- Lower half of a folding propeller's hub; two blades swing between it and an upper plate.
- Datum: the motor's top face on the shaft's axis, z up.
- Motor: 35 mm seat, 8 mm shaft pilot, four M3 screws on a 25 mm circle that pass through both plates.
- Blade pivots at x ±33: M5 screws from below, each through a 9 mm bush that stands on this plate.
- Blade eyes are 26 mm wide and 5 mm thick, with a 0.8 mm washer above; they need 0.2 mm of play.
- An O-ring, 16 x 2 mm, under each eye gives friction.
- The upper plate is 5 mm thick.
- Each blade pulls 3.7 kN outward and bends its pivot upward with 19 N m.
- Blades must stop before they strike the hub screws.
- 1,200 a year, outdoors.

Blade pull decides the material. Half of the 3.7 kN goes through this plate. The upward bending adds 19 / 0.011 = 1.7 kN, because the two plates' middles lie 11 mm apart. Across the pivot hole about 97 mm² remains, so 3.6 kN gives 37 MPa, far below what 7075 bears.

It is milled from plate: 5 mm thick, 26 mm wide round each pivot like the blade eyes, with a 35 mm disc in the middle and 6 mm fillets where they meet.

A 34 mm boss rises 6 mm above the plate. That is eye, washer and play together, so the upper plate rests on the boss and can't pinch the blades. The boss also stops a folding blade and shields the screws inside it.

Grooves 1.4 mm deep leave 1.6 mm for each 2 mm O-ring, a squeeze of one fifth. The 5.1 mm pivot holes fit the screws closely.

The model, in FreeCAD:

```python
"""Lower hub plate. Its boss sets the gap for the blades."""

import math
import FreeCAD as App
import Part
from FreeCAD import Vector

SIDES = (1, -1)
CLEAR = {3: 3.4, 4: 4.5}  # clearance holes by screw size


def sin(degrees):
    return math.sin(math.radians(degrees))


def cos(degrees):
    return math.cos(math.radians(degrees))


def bolt_circle(diameter, count=4, start=45):
    return [(diameter / 2 * cos(start + 360 * k / count), diameter / 2 * sin(start + 360 * k / count)) for k in range(count)]


def rod(start, diameter, length):
    return Part.makeCylinder(diameter / 2, length, Vector(*start))


PIVOT_R = 33  # a blade's pivot from the shaft
ROOT_W = 26
ROOT_T = 5
PIVOT_SCREW = 5
HUB_D = 35
HUB_PLATE = 5
HUB_SCREWS = bolt_circle(25)
SHIM_T, BLADE_PLAY, PILOT_D = 0.8, 0.2, 8
HUB_GAP = BLADE_PLAY + ROOT_T + SHIM_T
DRAG_RING, DRAG_GROOVE = 18, (2.5, 1.4)  # an O-ring 16 x 2 under each root, squeezed a fifth, gives the blade its friction
PIVOT_HOLE = PIVOT_SCREW + 0.1


def hub_plan():
    r, w, f = HUB_D / 2, ROOT_W / 2, 6
    # centre of the fillet between the round hub and the straight side
    fy = w + f
    fx = math.sqrt((r + f) ** 2 - fy ** 2)
    tx, ty = fx * r / (r + f), fy * r / (r + f)
    # middle of the fillet's arc
    turn = math.atan2(fx, fy) / 2
    mx, my = fx - f * math.sin(turn), fy - f * math.cos(turn)
    edges = []
    # each pass draws one end and one long side, the second turned by 180 degrees
    for side in SIDES:
        def at(x, y):
            return Vector(side * x, side * y, 0)

        edges += [
            Part.Arc(at(PIVOT_R, -w), at(PIVOT_R + w, 0), at(PIVOT_R, w)).toShape(),
            Part.LineSegment(at(PIVOT_R, w), at(fx, w)).toShape(),
            Part.Arc(at(fx, w), at(mx, my), at(tx, ty)).toShape(),
            Part.Arc(at(tx, ty), at(0, r), at(-tx, ty)).toShape(),
            Part.Arc(at(-tx, ty), at(-mx, my), at(-fx, w)).toShape(),
            Part.LineSegment(at(-fx, w), at(-PIVOT_R, w)).toShape(),
        ]
    return Part.Face(Part.Wire(edges))


def hub_plate(thick, boss):
    plate = hub_plan().extrude(Vector(0, 0, thick))
    plate = plate.fuse(rod((0, 0, 0), HUB_D - 1, thick + boss)).removeSplitter()
    holes = [rod((0, 0, 0), PILOT_D, thick + boss)]
    for x, y in HUB_SCREWS:
        holes.append(rod((x, y, 0), CLEAR[3], thick + boss))
    return plate.cut(holes)


hub = hub_plate(HUB_PLATE, HUB_GAP)
for side in SIDES:
    hub = hub.cut(rod((side * PIVOT_R, 0, 0), PIVOT_HOLE, HUB_PLATE))
    floor = (side * PIVOT_R, 0, HUB_PLATE - DRAG_GROOVE[1])
    groove = rod(floor, DRAG_RING + DRAG_GROOVE[0], DRAG_GROOVE[1])
    groove = groove.cut(rod(floor, DRAG_RING - DRAG_GROOVE[0], DRAG_GROOVE[1]))
    hub = hub.cut(groove)

result = hub
Part.show(result)
```
